The gear before the output of a micro servo sees the highest tooth load in the train. It turns freely on a fixed 1.0 mm hardened pin. Measure heights, in mm, from the top of the gear beneath it, which is its lower thrust face.

Both its partners turn on one axis, 5.75 away. A pinion of 10 teeth, module 0.3, shift +0.35, drives it from -0.25 to 1.70, ratio 2.8:1. It drives the output wheel, 24 teeth, module 0.35, shift +0.12, from 1.75 to 4.45, ratio 3:1. Pressure angle is 20 degrees. Another wheel on that axis has its top at -0.25.

The cover leaves 9.4 across up to 1.5, then 3.85 across up to a ceiling at 4.55.

At stall it receives 12 N and the output mesh carries about 30 N, in both directions; unloaded it turns at 348 rpm. Air is dry to damp, teeth greased. Quantity: 200,000 a year.

Thirty newtons on a tooth this small decides the material: PA6 with 30% glass. I estimate about 70 MPa at the roots at stall, against some 110 MPa at break, and that needs a test.

The ratios call for 28 teeth driven and 8 driving. With 8 teeth at module 0.35 the pinion is 3.71 mm over its tips, which just fits the narrow part of the cover. A shift of +0.35 thickens the roots and leaves 0.59 mm down to the bore.

The wheel is 8.86 mm across and 1.4 mm thick, so it stays 0.3 mm below the output wheel. The pinion rises 3.05 mm above it and covers the output wheel's full 2.7 mm face.

Overall height is 4.45 mm, which leaves 0.05 mm at each end. Wheel and pinion are moulded together, because a hob has no run-out between them. Three gates lie in wells in the underside.

The model, in FreeCAD:

```python
"""Third gear. Its underside lies on z = 0, which is 0.05 above the top of the gear beneath; its partners' axis lies toward -X.

UPPER_SEAM, LOBE_TOP, DECK_TOP and the heights ending in _Z count from the base of the servo.
"""

import math
import FreeCAD as App
import Part
from FreeCAD import Vector

DRUM_T = 0.9
UPPER_SEAM = 14.4
LOBE_TOP = 21.6
DECK_TOP = UPPER_SEAM - 0.8  # the gear deck is sunk, which leaves room for wide teeth
LEAD_IN = 0.15
STAGES = [(0.18, (8, 0.45, 0.9), (53, -0.45, 0.7)), (0.2, (10, 0.45, 0.75), (48, -0.69, 0.6)),
          (0.3, (10, 0.35, 0.65), (28, -0.18, 0.55)), (0.35, (8, 0.35, 0.65), (24, 0.12, 0.65))]
PRESSURE_ANGLE = 20
PINION_THINNING, WHEEL_THINNING = 0, (0.25, 0.1, 0.1, 0.1)  # of a module: all the backlash comes off the wheels, which keeps the pinions' teeth thick
ADDENDUM = 0.95  # of a module: in room air, with all play taken up, every mesh keeps a contact ratio of 1.1
END_PLAY = 0.05  # at each of a stack's three thrust faces: it floats by 0.15
RUN_PLAY, WHEEL_GAP = 0.04, 0.3  # in the gears' precision-moulded bores, and between wheels that overlap
THRUST_H = 0.15
GATE_WELL_D, GATE_WELL_H, GATE_R = 0.9, 0.3, 1.9  # wells sink the gates' stubs below the wheels' faces
FIRST_FACE = 0.7
SECOND_FACE = 1.1
THIRD_FACE = 1.4
FIRST_Z = DECK_TOP + THRUST_H + END_PLAY
SECOND_Z = FIRST_Z + FIRST_FACE + WHEEL_GAP
THIRD_Z = SECOND_Z + SECOND_FACE + WHEEL_GAP
PIN_D = 1


def polar(radius, angle):
    return Vector(radius * math.cos(math.radians(angle)), radius * math.sin(math.radians(angle)), 0)


def mouth(d, size):
    """The lead-in of a bore that opens downward."""
    return Part.makeCone(d / 2 + size, d / 2 - size, 2 * size)


def gear_outline(module, teeth, shift, depth, thinning, first_tooth):
    """Involute spur teeth, whose flanks run into fully rounded roots; one tooth points along the angle first_tooth."""
    alpha = math.radians(PRESSURE_ANGLE)
    pitch_r = module * teeth / 2
    base_r, foot_r, tip_r = pitch_r * math.cos(alpha), pitch_r + module * (shift - depth), pitch_r + module * (shift + ADDENDUM)
    radii = [foot_r + (tip_r - foot_r) * (k / 4) ** 1.5 for k in range(5)]

    def roll(r):
        return math.acos(min(base_r / r, 1))

    def half_tooth(r):
        return math.degrees((math.pi / 2 + 2 * shift * math.tan(alpha) - thinning) / teeth + math.tan(alpha) - alpha - math.tan(roll(r)) + roll(r))

    step, foot = 360 / teeth, half_tooth(foot_r)

    # the root's arc leaves the flank along its tangent, and is deepest midway between two teeth
    half_gap = math.radians(step / 2 - foot)
    turn = math.pi / 2 - half_gap - roll(foot_r)
    root_r = foot_r * (math.cos(half_gap) - math.sin(half_gap) * math.tan(turn / 2))

    tooth = [(r, -half_tooth(r)) for r in radii]
    tooth += [(tip_r, 0)]
    tooth += [(r, half_tooth(r)) for r in reversed(radii)]
    tooth += [(root_r, step / 2)]

    # every other point is the middle of an arc
    points = [polar(r, angle + first_tooth + k * step) for k in range(teeth) for r, angle in tooth]
    edges = [Part.Arc(points[i], points[i + 1], points[(i + 2) % len(points)]).toShape() for i in range(0, len(points), 2)]
    return Part.Face(Part.Wire(edges))


def pinion_outline(stage, toward):
    """The pinion of a stage, with a tooth toward its wheel."""
    module, pinion, _ = STAGES[stage]
    return gear_outline(module, *pinion, PINION_THINNING, toward)


def wheel_outline(stage, toward):
    """The wheel of a stage, with a gap toward its pinion."""
    module, _, wheel = STAGES[stage]
    return gear_outline(module, *wheel, WHEEL_THINNING[stage], toward + 180 / wheel[0])


def gate_places(radius, count):
    return [polar(radius, k * 360 / count) for k in range(count)]


stage = 2
toward = 180
face = THIRD_FACE
height = LOBE_TOP - DRUM_T - END_PLAY - THIRD_Z
shaft_d = PIN_D

wheel = wheel_outline(stage, toward).extrude(Vector(0, 0, face))
pinion = pinion_outline(stage + 1, 0 if stage == 1 else 180).extrude(Vector(0, 0, height))
gear = wheel.fuse(pinion).removeSplitter()
gear = gear.cut(Part.makeCylinder((shaft_d + RUN_PLAY) / 2, height))
gear = gear.cut(mouth(shaft_d, LEAD_IN))
for place in gate_places(GATE_R, 3):
    gear = gear.cut(Part.makeCylinder(GATE_WELL_D / 2, GATE_WELL_H, place))

result = gear
Part.show(result)
```
